For a restroom robot we need the body of a suction wand that also blows surfaces dry. It hangs beside a spinning brush, 57 mm across, on the tool's axis. Distances run along that axis from the robot's flange ("ahead") and square to it ("off").

- Bracket: flat face 45 mm off, holes for M4 screws 24 and 70 mm ahead.
- Rubber suction tip: 24 mm bore, 67 mm off, starts 191 mm ahead.
- Suction hose: 32 mm cuff, 76 mm ahead, coming straight from outside; its end reaches to 98 mm off.
- Blower: 28 mm across, 34 mm long, 74 mm off, starting 8 mm ahead. It draws air from the rear.
- Rear lid: seats 5 mm ahead; one M3 screw 54.5 mm off and 15.5 mm to one side, another 88.5 mm off and 15.5 mm to the other.

Drying air should leave near the tip, on the side away from the brush. The tip, 280 mm ahead, may be pushed with 60 N. Wet, with detergent. 120 a year.

Two air streams must pass through one slim body without mixing, and one of them turns a corner. Printed in PA12, the suction duct grows inside the shell as one piece, with no mould and no seam to leak.

The duct has a 20 mm bore and turns from the cuff to the tip on an 18 mm radius. It ends in an 18 mm stub, 24.7 mm across, which stretches the rubber tip's 24 mm bore and so holds it. The shell's 1.2 mm belly is left out in a 40 mm circle round the hose's spigot. With it, the shell would stand 99.1 mm off at the cuff's front edge and stop the cuff 1.1 mm short of its 98 mm. Without it the shell stands 99.1 − 1.2 = 97.9 mm off there, and its 2.5 mm wall stays whole. The cuff so covers 16 mm of its spigot, well past the ridge.

The 2.5 mm shell is the drying duct. The blower sits in a cradle that passes through a 3 mm bulkhead, which keeps intake and outlet apart. The air leaves by three slots, 3.5 mm wide, under the nose.

A flat pad meets the bracket. Its two M4 threads are metal inserts in 11 mm bosses, because printed threads wear. At 60 N on the tip the front insert sees up to 60 × 256 / 46 = 330 N. The rear rim is thickened to 3 mm, where the lid seats on two more inserts.

CAD program (CadQuery, mm):

```python
"""Wand. Its shell carries the drying air from the blower to the slots under the nose; the suction duct runs inside.

X runs ahead from the robot's flange. Z is 0 on the tool's axis, and the wand hangs below it: 45 mm off is z = -45."""

import math
import cadquery as cq

CAP_WALL = 2.5
WAND_TOP, WAND_AXIS, WAND_BOLTS = -45, -67, (24, 70)
WAND_ROWS = [(5, -96, -47, 23, 4.5), (40, -96, -47, 23, 4.5), (58, -89, -47, 23, 4), (95, -98, -46, 23, 3.2), (150, -99, -47, 22, 2.8), (172, -95, -48, 20, 2.5), (191, -88, -50, 17, 2.2)]
WAND_RELIEF, BELLY, BOX_FRAME, BOX_FRAME_AT = 1.2, (60, 163, -74), (34, 22, 3), (26, -79)  # how far they stand out: the belly, from and to along it and its seam's level; the frame on each side of the rear box, with its bar's width
AIR_SLOT, AIR_SLOT_PITCH, AIR_SLOT_TOP = (11, 3.5), 6, -85  # three under the nose, open through the whole wall: length, width
WAND_COLLAR = (3, 11)  # inside the rear box, where the lid seats: wall, length
TIP_BORE = 24
CUFF_D, CUFF_Z, CUFF_END, BARB_L = 32, 76, -114, 20
CUFF_ROOM = 40  # circle round the spigot without a belly, so that the cuff's end reaches to 98 mm off
BLOWER, BLOWER_AXIS, LID_SCREWS = (28, 34), -74, ((15.5, -54.5), (-15.5, -88.5))


def oval(x, low, high, half, n):
    """A tube's outline across X: from z = low to high, half wide each side. n: 2 is an ellipse, 4 full."""
    middle, depth, edges = (low + high) / 2, (high - low) / 2, []
    for side in (half, -half):
        turns = [k * math.pi / 400 for k in range(401)]
        rise = [abs(math.sin(t)) ** (2 / n) if 0 < k < 400 else 0 for k, t in enumerate(turns)]
        fine = [cq.Vector(x, side * r, middle + depth * math.copysign(abs(math.cos(t)) ** (2 / n), math.cos(t))) for t, r in zip(turns, rise)]
        run = [0]
        for a, b in zip(fine, fine[1:]):
            run.append(run[-1] + (b - a).Length)
        points = [fine[0]]
        for k in range(1, 12):
            s = run[-1] * k / 12
            i = sum(r <= s for r in run) - 1
            points.append(fine[i] + (fine[i + 1] - fine[i]) * ((s - run[i]) / (run[i + 1] - run[i])))
        points.append(fine[-1])
        ways = [cq.Vector(0, way * side, 0).normalized() * (run[-1] / 12) for way in (1, -1)]
        edges.append(cq.Edge.makeSpline(points, tangents=ways, parameters=list(range(13)), scale=False))
    return cq.Wire.assembleEdges(edges)


def even(rows, count=16):
    """Rows at even steps, on curves that pass through the given ones and never overshoot them."""
    steps = [b[0] - a[0] for a, b in zip(rows, rows[1:])]
    rates = [[(v - u) / h for u, v in zip(a, b)] for a, b, h in zip(rows, rows[1:], steps)]
    slopes = [rates[0], *([2 * p * q / (p + q) if p * q > 0 else 0 for p, q in zip(a, b)] for a, b in zip(rates, rates[1:])), rates[-1]]
    for i in range(count):
        s, k = i * sum(steps) / (count - 1), 0
        while k < len(steps) - 1 and s > steps[k]:
            s, k = s - steps[k], k + 1
        t, h = s / steps[k], steps[k]
        yield [(1 + 2 * t) * (1 - t) ** 2 * a + t * (1 - t) ** 2 * h * p + t * t * (3 - 2 * t) * b + t * t * (t - 1) * h * q for a, b, p, q in zip(rows[k], rows[k + 1], slopes[k], slopes[k + 1])]


def body(rows, wall=0.0):
    """A smooth solid along X through the rows; with wall, the room inside it."""
    return cq.Solid.makeLoft([oval(x, low + wall, high - wall, half - wall, n) for x, low, high, half, n in even(rows)])


def make_barb(d, length=BARB_L):
    """A hose's spigot, still solid, with a ridge behind its tip. It points down."""
    r = d / 2
    return (
        cq.Workplane("XZ")
        .polyline([(0, 0), (r, 0), (r, 6 - length), (r + 0.5, 6 - length), (r - 0.3, -length), (0, -length)])
        .close()
        .revolve(360, (0, 0, 0), (0, 1, 0))
    )


WAND_REAR, WAND_FRONT = WAND_ROWS[0][0], WAND_ROWS[-1][0]


def suction_duct(d, end):
    """From the cuff under the wand round to its nose."""
    radius = 18
    way = (
        cq.Workplane("XZ")
        .moveTo(CUFF_Z, CUFF_END)
        .lineTo(CUFF_Z, WAND_AXIS - radius)
        .tangentArcPoint((CUFF_Z + radius, WAND_AXIS), relative=False)
        .lineTo(end, WAND_AXIS)
    )
    return cq.Workplane("XY", origin=(CUFF_Z, 0, CUFF_END)).circle(d / 2).sweep(way)


def wand_relief():
    """The belly, which ends in a step behind the air slots, and the frames on the rear box."""
    (rear, front, seam), (length, height, bar) = BELLY, BOX_FRAME
    frame_plane = cq.Workplane("XZ", origin=(BOX_FRAME_AT[0], 0, BOX_FRAME_AT[1]))
    opening = frame_plane.rect(length - 2 * bar, height - 2 * bar).extrude(30, both=True).edges("|Y").fillet(1)
    frame = frame_plane.rect(length, height).extrude(30, both=True).edges("|Y").fillet(bar + 1).cut(opening)
    cuff_room = cq.Workplane("XY", origin=(CUFF_Z, 0, seam)).circle(CUFF_ROOM / 2).extrude(30, both=True)
    return (
        cq.Workplane("XZ", origin=((rear + front) / 2, 0, seam - 15))
        .rect(front - rear, 30)
        .extrude(30, both=True)
        .union(frame)
        .intersect(cq.Workplane(obj=body(WAND_ROWS, -WAND_RELIEF)))
        .cut(cuff_room)  # room for the hose's cuff
    )


(_, low, high, half, fullness), (wall, collar) = WAND_ROWS[0], WAND_COLLAR
room = (
    cq.Workplane("YZ", origin=(WAND_REAR + collar, 0, (low + high) / 2))
    .rect(100, 100)
    .extrude(WAND_FRONT - 3 - WAND_REAR - collar)
    .intersect(cq.Workplane(obj=body(WAND_ROWS, CAP_WALL)))
)
lid_seat = cq.Solid.extrudeLinear(oval(WAND_REAR, low + wall, high - wall, half - wall, fullness), [], cq.Vector(collar, 0, 0))
wand = cq.Workplane(obj=body(WAND_ROWS)).union(wand_relief()).cut(room).cut(cq.Workplane(obj=lid_seat))

# pad under the bracket
top = cq.Workplane("XY", origin=(0, 0, WAND_TOP))
bolts = [(x, 0) for x in WAND_BOLTS]
wand = wand.union(top.center(sum(WAND_BOLTS) / 2, 0).rect(WAND_BOLTS[1] - WAND_BOLTS[0] + 22, 22).extrude(-4))
wand = wand.union(top.pushPoints(bolts).circle(5.5).extrude(-10))

# bulkhead between intake and drying air
bulkhead = cq.Solid.extrudeLinear(oval(WAND_REAR + BLOWER[1] - 3, low + 1, high - 1, half - 1, fullness), [], cq.Vector(3, 0, 0))
wand = wand.union(cq.Workplane(obj=bulkhead))

# cradle of the blower
cradle = cq.Workplane("YZ", origin=(WAND_REAR + 9, 0, BLOWER_AXIS))
wand = (
    wand.union(cradle.circle(BLOWER[0] / 2 + 2).extrude(BLOWER[1] - 4))
    .cut(cradle.circle(BLOWER[0] / 2 + 0.2).extrude(BLOWER[1] - 6))
    .cut(cradle.circle(BLOWER[0] / 2 - 2).extrude(BLOWER[1]))
)

lid_screws = cq.Workplane("YZ", origin=(WAND_REAR, 0, 0)).pushPoints(LID_SCREWS)
wand = wand.union(lid_screws.circle(4.5).extrude(9))
wand = wand.cut(lid_screws.circle(2).extrude(7))  # the insert is melted in

wand = wand.union(suction_duct(1.03 * TIP_BORE, WAND_FRONT + 18))
wand = wand.union(make_barb(CUFF_D, BARB_L + 6).translate((CUFF_Z, 0, CUFF_END + BARB_L + 6)))  # for a 32 mm suction cuff
wand = wand.cut(suction_duct(TIP_BORE - 4, WAND_FRONT + 18))

air_slots = (
    cq.Workplane("XY", origin=(WAND_FRONT - AIR_SLOT[0] / 2, 0, AIR_SLOT_TOP))
    .pushPoints([(0, k * AIR_SLOT_PITCH) for k in (-1, 0, 1)])
    .rect(*AIR_SLOT)
    .extrude(low - AIR_SLOT_TOP)
)
wand = wand.cut(air_slots)
wand = wand.cut(top.pushPoints(bolts).circle(2.5).extrude(-7.5))

result = wand
```
